Distances run outward from the middle plane of a crawler's belt.

- The shaft turns the track's sprocket, which sits in the middle on a 6 mm bore with an M4 set screw at 0.
- Two ball bearings, 6 mm bore and 5 mm wide, lie from 13.5 to 18.5 on either side. The inner one must come off by hand for a belt change.
- It is driven by a bronze spur gear: module 0.8, 34 teeth, 20° pressure angle, face from 20 to 26, on an axis 24.8 mm away.
- That gear train lies in a greased pocket from 19.5 to 26.5; round this shaft the pocket is 25.4 mm across.
- Torque: 1.4 N m rated, 2.1 N m peak, at 25 rev/min.
- Needed: 8 a year.

The centre distance fixes the mating gear: 2 x 24.8 / 0.8 − 34 = 28 teeth. The pocket leaves no length for a hub and its fastening, so I cut the teeth on the shaft itself.

The blank is turned with grinding stock, hobbed, hardened and ground. Stainless 420 hardens and stands damp, and the ground 6 mm journal gives the bearings a push fit. The gear is 6 mm wide, with 0.5 mm free on either side. An 8 mm shoulder, 1.5 mm long, sets the outer bearing.

At peak the teeth carry 2.1 N m / 11.2 mm = 188 N, or 200 N along the line of pressure. The gear overhangs the bearing's middle by 7 mm, so the shaft bends with 1.4 N m: 66 N/mm² in 6 mm.

A flat 0.5 mm deep and 4.5 mm long, in the middle, takes the sprocket's set screw. Counted as a 5.5 mm round, the shaft twists there with 64 N/mm². It ends 1 mm past the inner bearing.

The model, in build123d:

```python
"""Output shaft."""

from math import acos, cos, degrees, pi, radians, sin, tan
from build123d import *

RIGHT, LEFT = 1, -1
SIDES = (RIGHT, LEFT)
X, Y, Z = Vector(1, 0, 0), Vector(0, 1, 0), Vector(0, 0, 1)
LEAD_IN = 0.3
SPUR_MODULE = 0.8
OUTPUT_TEETH = 28
SPUR_U = (20, 26)
BEARING_BORE = 6
BEARING_WIDTH = 5
FLAT = 0.5  # depth of the flats under set screws
FRAME_IN = 14.5


def polar(radius, angle):
    return radius * cos(radians(angle)), radius * sin(radians(angle))


def outline(corners):
    """A face through corners (a, b), or (a, b, radius) where they are rounded."""
    ends, edges = [], []
    for before, corner, after in zip([corners[-1], *corners], corners, [*corners[1:], corners[0]]):
        here = Vector(corner[:2])
        back, on = (Vector(before[:2]) - here).normalized(), (Vector(after[:2]) - here).normalized()
        radius, half = corner[2] if len(corner) > 2 else 0, radians(back.get_angle(on)) / 2
        ends.append((here + back * (radius / tan(half)), here + on * (radius / tan(half))))
        if radius:
            edges.append(Edge.make_three_point_arc(ends[-1][0], here + (back + on).normalized() * (radius / sin(half) - radius), ends[-1][1]))
    edges += [Edge.make_line(a[1], b[0]) for a, b in zip(ends, [*ends[1:], ends[0]]) if (a[1] - b[0]).length > 1e-6]
    return Face(Wire(edges))


def frame(a0, b0, a1, b1, radius=0):
    return [(a0, b0, radius), (a1, b0, radius), (a1, b1, radius), (a0, b1, radius)]


def prism(along, start, end, shape, mode=Mode.ADD):
    """Extrudes corners or a face, drawn in (y, z) along X, in (x, z) along Y or in (x, y) along Z."""
    plane = Plane.YZ.offset(start) if along is X else Plane.XZ.offset(-start) if along is Y else Plane.XY.offset(start)
    with BuildSketch(plane) as section:
        add(outline(shape) if isinstance(shape, list) else shape)
    extrude(section.sketch, amount=end - start, dir=along, mode=mode)


def chamfered(section):
    """(radius, z) points of a turned section, which is given as (diameter, z) or (diameter, z, chamfer)."""
    corners, points = [Vector(corner[0] / 2, corner[1]) for corner in section], []
    for before, here, after, corner in zip([corners[-1], *corners], corners, [*corners[1:], corners[0]], section):
        points += [here + (other - here).normalized() * corner[2] for other in (before, after)] if len(corner) > 2 else [here]
    return [(point.X, point.Y) for point in points]


def turned(section, mode=Mode.ADD):
    """Revolves a turned section about Z."""
    with BuildSketch(Plane.XZ) as half:
        add(outline(chamfered(section)))
    revolve(half.sketch, axis=Axis.Z, mode=mode)


def shaft_flat(d, start, end, way=1, depth=FLAT):
    """A flat on the +x (or -x) side of a shaft along Z."""
    prism(Z, start, end, frame(way * (d / 2 - depth), -d, way * d, d), Mode.SUBTRACT)


def tip_d(module, teeth):
    return module * (teeth + 2)


def backlash(module):
    return 0.07 * module


def flank(module, teeth):
    """(radius, half a tooth's angle) up a 20 degree involute flank."""
    pitch, involute = module * teeth / 2, lambda angle: tan(angle) - angle
    base, root, tip = pitch * cos(radians(20)), pitch - 1.25 * module, pitch + module
    half = lambda r: degrees((pi * module / 2 - backlash(module)) / (2 * pitch) + involute(radians(20)) - involute(acos(min(base / r, 1))))
    start = max(base, root)
    return [(r, half(r)) for r in (root, start, (start + tip) / 2, tip)]


def gear_outline(module, teeth):
    """A gear's section, with a tooth on +x."""
    (root, at_root), *curve = flank(module, teeth)
    edges = []
    for middle in [360 * k / teeth for k in range(teeth)]:
        for way in SIDES:
            points = [polar(r, middle + way * half) for r, half in curve]
            edges.append(Edge.make_three_point_arc(*points))
            if curve[0][0] > root:
                edges.append(Edge.make_line(polar(root, middle + way * at_root), points[0]))
        edges.append(Edge.make_three_point_arc(*[polar(curve[-1][0], middle + way * curve[-1][1]) for way in (-1, 0, 1)]))
        edges.append(Edge.make_line(polar(root, middle + at_root), polar(root, middle + 360 / teeth - at_root)))
    return Face(Wire(edges))


def cut_teeth(module, teeth, start, end, helix=0):
    """Cuts the gaps into a blank about Z; a right-hand helix is in phase at mid face."""
    twist = degrees((end - start + 0.4) * tan(radians(helix)) / (module * teeth))
    ends = [Location((0, 0, z), turn) * gear_outline(module, teeth) for z, turn in ((start - 0.2, -twist), (end + 0.2, twist))]
    gear = Solid.make_loft([face.outer_wire() for face in ends], ruled=True) if helix else Solid.extrude(ends[0], Z * (end - start + 0.4))
    prism(Z, start, end, frame(-40, -40, 40, 40), Mode.SUBTRACT)
    add(gear & Pos(-40, -40, start) * Solid.make_box(80, 80, end - start))


GEAR_JOURNAL = (-FRAME_IN - BEARING_WIDTH, FRAME_IN - 1 + BEARING_WIDTH)


def gear_shaft_section(teeth):
    """A spur gear cut on its shaft; z runs outward from the middle plane of the belt."""
    d, (end, shoulder) = tip_d(SPUR_MODULE, teeth), GEAR_JOURNAL
    return [
        (0, end), (BEARING_BORE, end, LEAD_IN), (BEARING_BORE, shoulder), (8, shoulder), (8, SPUR_U[0], 0.6), (d, SPUR_U[0]), (d, SPUR_U[1]),
        (0, SPUR_U[1]),
    ]


teeth = OUTPUT_TEETH
flat = 0
way = 1

with BuildPart() as shaft:
    turned(gear_shaft_section(teeth))
    cut_teeth(SPUR_MODULE, teeth, *SPUR_U)
    shaft_flat(BEARING_BORE, flat - 2.25, flat + 2.25, way)

result = shaft.part
```
